- Carries the buyer's stepper on the end of a linear slide module.
- Datum: the base's end face, the centre plane, and z from the base's underside.
- Base: 44 × 24 mm, M4 threads at y ±15, z 9, and a channel 30 mm wide, open upward, with its floor at z 15. It stands on a bench that this part must not touch.
- Screw axis at z 42. A 20 mm coupling starts at the base's end face; its motor hub is 8 mm long.
- NEMA 23: 57 mm body, M4 screws on a 47.14 mm square, boss 38.1 × 1.6 mm.
- NEMA 17: 42.3 mm body, M3 screws on a 31 mm square, boss 22 × 2 mm.
- Shafts are 20 to 24 mm long.
- Load: 1.2 N m and the motor's weight; no screw thrust.
- Module height limit 80 mm; 1,500 a year.

Two motors must centre on one axis, so their seats lie one inside the other: a 42.6 mm square 0.5 mm deep, a 38.2 mm pilot down to 1.7 mm, and a 22.05 mm bore through. The square stays shallow so that the NEMA 23 boss still enters its pilot by 1.1 mm. The NEMA 17 boss enters the bore by 0.8 mm.

The plate is milled from 6061-T6, with both pilots cut in one setting. It is 57 mm wide and reaches z 71, which covers the larger motor's face. At 8 mm thick it lets a 20 mm shaft reach through the whole hub.

A key 29.94 mm wide and 2 mm long stands on the channel's floor and centres the plate. The lower edge is 0.3 mm above the bench. The two base screws are sunk at z 9, just below the motor's body. NEMA 17 screws enter from the inner face.

CAD program (build123d, mm):

```python
"""Motor plate. x = 0 is the motor's face."""

from build123d import *

AXIS_Z = 42
EDGE = 0.5  # broken edges
CORNER_R = 1
SLIP = 0.06  # play of the key in the channel
CLEAR = {2.5: 2.9, 3: 3.4, 4: 4.5}
CBORE = {2.5: 5, 3: 6, 4: 8}
CHANNEL_W = 30
FLOOR_Z = 15
PORT_PITCH, PORT_Z = 30, 9
PLATE_W, PLATE_T, MOTOR_PLATE_H = 57, 8, 71
PLATE_LIFT = 0.3  # the module rests on its base, never on a plate
PLATE_CBORE = 4.4
KEY_W = CHANNEL_W - SLIP  # the plate is centred by the channel's walls and stands on its floor
KEY_L, KEY_H = 2, 6  # the motor plate's key
NEMA23_SQUARE, NEMA23_PILOT, NEMA23_DEPTH = 47.14, 38.2, 1.7  # NEMA 23 face: its 38.1 x 1.6 boss enters 1.1
NEMA17_SQUARE, NEMA17_PILOT = 31, 22.05  # NEMA 17 face: its 22 x 2 boss enters 0.8
NEMA17_BODY, NEMA17_DEPTH, NEMA17_R = 42.6, 0.5, 2.5  # kept shallow, so that the NEMA 23 boss reaches its pilot
NEMA23_LEAD_IN, NEMA17_LEAD_IN = 0.2, 0.1  # small, so that the low bosses keep their hold
NEMA17_CBORE = 3.2  # from inside


def square(side, u=0, v=0):
    """The four corners of a hole square about (u, v)."""
    return [(u + a * side / 2, v + b * side / 2) for a, b in ((-1, -1), (1, -1), (1, 1), (-1, 1))]


PORTS = [(s * PORT_PITCH / 2, PORT_Z) for s in (-1, 1)]
NEMA23_HOLES = square(NEMA23_SQUARE, 0, AXIS_Z)
NEMA17_HOLES = square(NEMA17_SQUARE, 0, AXIS_Z)
DOWN = (Align.CENTER, Align.CENTER, Align.MAX)
ON_FOOT = (Align.CENTER, Align.MIN)


def across(x, way=1):
    """The plane across the travel at x, facing +x or -x; its second axis is z."""
    return Plane((x, 0, 0), x_dir=(0, way, 0), z_dir=(way, 0, 0))


def on_axis(x, way=1):
    """A place on the screw's axis, with z along the travel and y up."""
    return across(x, way).location * Pos(0, AXIS_Z)


def bore(d, depth, lead_in=0.0):
    """A cutter for a hole that goes down from z = 0, with a 45 degree lead-in."""
    with BuildPart(mode=Mode.PRIVATE) as tool:
        Cylinder(d / 2, depth, align=DOWN)
        if lead_in:
            Cone(d / 2, d / 2 + lead_in, lead_in, align=DOWN)
    return tool.part


def plate_blank(height):
    """An end plate from x = 0 to its thickness, with its edges broken."""
    with BuildPart(mode=Mode.PRIVATE) as plate:
        with BuildSketch(across(0)):
            with Locations((0, PLATE_LIFT)):
                RectangleRounded(PLATE_W, height - PLATE_LIFT, CORNER_R, align=ON_FOOT)
        extrude(amount=PLATE_T)
        ends = plate.faces().filter_by(Axis.X)
        chamfer([edge for face in ends for edge in face.edges()], EDGE)
    return plate.part


def plate_key(height, length):
    """The key that lies in the base's channel, with y up and its length along z from z = 0."""
    with BuildPart(mode=Mode.PRIVATE) as key:
        with BuildSketch():
            with Locations((0, FLOOR_Z)):
                RectangleRounded(KEY_W, height, CORNER_R, align=ON_FOOT)
        extrude(amount=length)
        chamfer(key.edges().group_by(Axis.Z)[-1], EDGE)
    return key.part


with BuildPart() as plate:
    add(plate_blank(MOTOR_PLATE_H))
    with BuildSketch(across(0)):
        with Locations((0, AXIS_Z)):
            RectangleRounded(NEMA17_BODY, NEMA17_BODY, NEMA17_R)
    extrude(amount=NEMA17_DEPTH, mode=Mode.SUBTRACT)
    with Locations(on_axis(NEMA17_DEPTH, -1)):
        add(bore(NEMA23_PILOT, NEMA23_DEPTH - NEMA17_DEPTH, NEMA23_LEAD_IN), mode=Mode.SUBTRACT)
    with Locations(on_axis(NEMA23_DEPTH, -1)):
        add(bore(NEMA17_PILOT, PLATE_T, NEMA17_LEAD_IN), mode=Mode.SUBTRACT)
    with Locations(across(0, -1)):
        with Locations(*NEMA23_HOLES):
            Hole(4 / 2, PLATE_T)
        with Locations(*PORTS):
            CounterBoreHole(CLEAR[4] / 2, CBORE[4] / 2, PLATE_CBORE, PLATE_T)
    with Locations(across(PLATE_T)):
        with Locations(*NEMA17_HOLES):
            CounterBoreHole(CLEAR[3] / 2, CBORE[3] / 2, NEMA17_CBORE, PLATE_T)
        add(plate_key(KEY_H, KEY_L))

result = plate.part
```
